The robot's turret turns round a fixed pipe that brings the cables up through its hollow drive. Please design that pipe; we need 150 a year.

Heights are from the seat on the base's deck, up positive. The deck has a 110 H7 bore, 20 deep and open below, in a 160 recess with four M6 threads on a 132 circle. The drive's rotating input has a 116 bore from 23 to 158. A 110 shaft seal in the turret runs on the pipe from 200 to 212, at up to 90°/s. A plastic cable mouth with a 100 plug, 18 long, and a 110 rim sits on the top end at 228. A rubber cable block for a 100 bore, 30 high, goes in at the foot.

Grease surrounds the pipe from the deck to the seal and must not reach the cables.

The pipe has to hold cables inside and grease outside, so I make it in one piece with no seam: S355, turned from heavy tube.

The bore is 100 for the cable block and the mouth. The outside is 109.92, which fits the deck bore and the seal and leaves a 5 mm wall. That clears the rotating 116 bore by 3 mm all round. The seal's rubbing speed is only π × 0.11 m × 0.25 rev/s = 0.09 m/s, so I leave the track unhardened. Turning alone is not enough there, as its spiral marks would wear the lip and carry grease past it. So from 195 to 217 the pipe is turned 0.3 mm over size and then plunge-ground to 109.92, with Ra 0.2 to 0.8 µm.

A 150 flange, 6 thick, takes four M6 screws through 6.6 holes. Below it a 12 mm pilot enters the deck. The pilot carries a groove 106.8 across and 2.65 wide for a 2 mm O-ring. The gap to the bore is 1.6 mm, so the ring is squeezed by 0.4 mm and keeps grease from creeping down past the flange. Under the groove 3.4 mm of wall remains.

CAD program (CadQuery, mm):

```python
"""Cable sleeve. The seat on the base's deck is at z = 112, and up is +z."""

import cadquery as cq

EDGE_BREAK = 0.5
CLEARANCE = 6.6

flange = (
    cq.Workplane("XY", origin=(0, 0, 112))
    .circle(150 / 2)
    .extrude(118 - 112)
    .edges()
    .chamfer(EDGE_BREAK)
    .faces(">Z")
    .workplane(origin=(0, 0, 118))
    .polarArray(66, 45, 360, 4)
    .hole(CLEARANCE)
)

groove = (
    cq.Workplane("XY", origin=(0, 0, 104))
    .circle(120 / 2)
    .circle(106.8 / 2)
    .extrude(106.65 - 104)
)

# The turret's seal runs on it from z = 312 to 324: plunge-ground to Ra 0.2 to 0.8 from 307 to 329
result = (
    cq.Workplane("XY", origin=(0, 0, 100))
    .circle(109.92 / 2)
    .extrude(340 - 100)
    .union(flange)
    .faces(">Z")
    .workplane(origin=(0, 0, 340))
    .hole(100)
    .faces("<Z or >Z")
    .edges()
    .chamfer(EDGE_BREAK)
    .cut(groove)
)
```
